Show toys hang in a row across the back of the prize window. Each row needs a bar, and a machine has three, so 1,200 a year.

The bar is held against the front faces of two uprights. Each end is clamped by a hand knob with an M5 x 16 mm stud, which goes through the bar into a nut fixed in the 2.5 mm upright. The nuts are 712 mm apart. The crane's claw can pass 12.8 mm in front of the uprights' faces, so the bar has to stay inside that. From end to end there is room for 750 mm.

Five toys weigh up to 5 N together. They hang by the chin, so the bar should be kind to fabric and shouldn't visibly sag. Staff take it off to change the toys.

A plain round bar has no edges to mark fabric, and can be sawn, drilled and coated without any tooling. I choose 12 mm aluminium 6063-T6. That is nearly all of the 12.8 mm before the claw's path.

The bar itself weighs 2.2 N. With the toys that makes 7.2 N spread over 712 mm, and it sags 5 x 7.2 x 712³/(384 x 69,000 x 1,018) = 0.5 mm, which nobody will see. Steel would be stiffer than needed and heavier to handle.

Two cross holes of 5.5 mm, 712 mm apart, let the M5 studs through with some play for the uprights' position. They leave 3.25 mm of metal at each side. The stud's 16 mm passes the 12 mm bar and still has 4 mm for the upright and its nut. The bar is 728 mm long, so about 5 mm remains beyond each hole. It is the same either way round.

CAD program (CadQuery, mm):

```python
"""Display rod."""

import cadquery as cq

SIDES = (-1, 1)
CLEAR = {2: 2.4, 2.9: 3.2, 3: 3.4, 3.5: 3.9, 4: 4.5, 5: 5.5, 6: 6.6, 8: 9}  # clearance holes

ROD_D = 12
ROD_L = 728
KNOB_X = 356

rod = cq.Workplane("XY").circle(ROD_D / 2).extrude(ROD_L / 2, both=True)
holes = (
    cq.Workplane("YZ")
    .pushPoints([(0, side * KNOB_X) for side in SIDES])
    .circle(CLEAR[5] / 2)
    .extrude(ROD_D, both=True)
)

result = rod.cut(holes)
```
